When someone hauls a pool robot up by its cable, up to 200 N must not reach the wires' terminals. The cable is round, 11 mm in diameter, with a soft jacket, and it enters each housing through an M20 gland. Something has to grip the cable just inside and bear on the gland's flat inner end, which is 20 mm in diameter. It goes on after the cable has been threaded through. Behind the gland there is 18 mm of room along the cable. One of the two places is wet with chlorinated water. The part is one of two like pieces that close round the cable, two pairs to a machine, so the yearly number is 40,000.

Two like pieces mean one mould, provided that each can screw to its twin. Each half has a 3.4 mm clearance hole in one ear and a 2.3 mm screw hole in a boss on the other, 23 mm apart. Turned round, they match, and two 2.9 mm screws close the pair.

The saddle is 10.8 mm across, so it only just squeezes the jacket. Two ridges bite 0.7 mm into it and do the holding. The ears meet face to face, which stops anyone from crushing the cable by overtightening. Whether the ridges hold 200 N in this jacket has to be tested.

At 12 mm long the clamp fits the room with 6 mm to spare. Its 16 mm round back lands on the gland's end. Glass-filled polypropylene is stiff enough for 3 mm ears and is unharmed by pool water.

The model, in CadQuery:

```python
"""Cable clamp."""

import math
import cadquery as cq

WALL = 2.5
PIN_DRAFT = 0.6  # ribs, bosses and bores
PILOT = {2.9: 2.3, 3.5: 2.7, 4.2: 3.3}  # cored holes for thread-forming screws
CLEAR = {2.9: 3.4, 3.5: 4.0, 4.0: 4.5, 4.2: 4.7}
TETHER_D = 11
CLAMP_L, CLAMP_EAR, CLAMP_T = 12, 11.5, 3


def slope(angle):
    return math.tan(math.radians(angle))


def post(at, d, start, end, angle=PIN_DRAFT):
    """A round boss, pin or hole that is d across at its end and widens toward its start."""
    length = end - start
    return (
        cq.Workplane("XY", origin=(*at, start))
        .circle(d / 2 + length * slope(angle))
        .extrude(length, taper=angle)
    )


def bore(at, d, start, end):
    return cq.Workplane("XY", origin=(*at, start)).circle(d / 2).extrude(end - start)


def make_cable_clamp():
    """One of two like halves, along z from their seam, with the cable along y. Their ridges bite the jacket, and they bear on the gland's end."""
    r, half = TETHER_D / 2, CLAMP_L / 2

    saddle = (
        cq.Workplane("XZ")
        .circle(r + WALL)
        .extrude(half, both=True)
        .intersect(cq.Workplane("XY").rect(24, CLAMP_L).extrude(12, taper=PIN_DRAFT))
    )
    ears = (
        cq.Workplane("XY")
        .placeSketch(cq.Sketch().rect(2 * (CLAMP_EAR + 4), CLAMP_L).vertices().fillet(3))
        .extrude(CLAMP_T, taper=PIN_DRAFT)
    )

    ridges = [
        (r - bite, y + along)
        for y in (-half / 2, half / 2)
        for bite, along in ((0.1, -1), (0.7, -0.3), (0.7, 0.3), (0.1, 1))
    ]
    channel = (
        cq.Workplane("XY")
        .polyline([
            (0, -half),
            (r + 0.4, -half),
            (r - 0.1, 0.8 - half),
            *ridges,
            (r - 0.1, half - 0.8),
            (r + 0.4, half),
            (0, half),
        ])
        .close()
        .revolve(360, (0, 0, 0), (0, 1, 0))
    )

    return (
        saddle
        .union(ears)
        .union(post((CLAMP_EAR, 0), 6, 1, r + WALL))
        .cut(channel)
        .cut(bore((CLAMP_EAR, 0), PILOT[2.9], 0, 10))
        .cut(bore((-CLAMP_EAR, 0), CLEAR[2.9], 0, 10))
    )


result = make_cable_clamp()
```
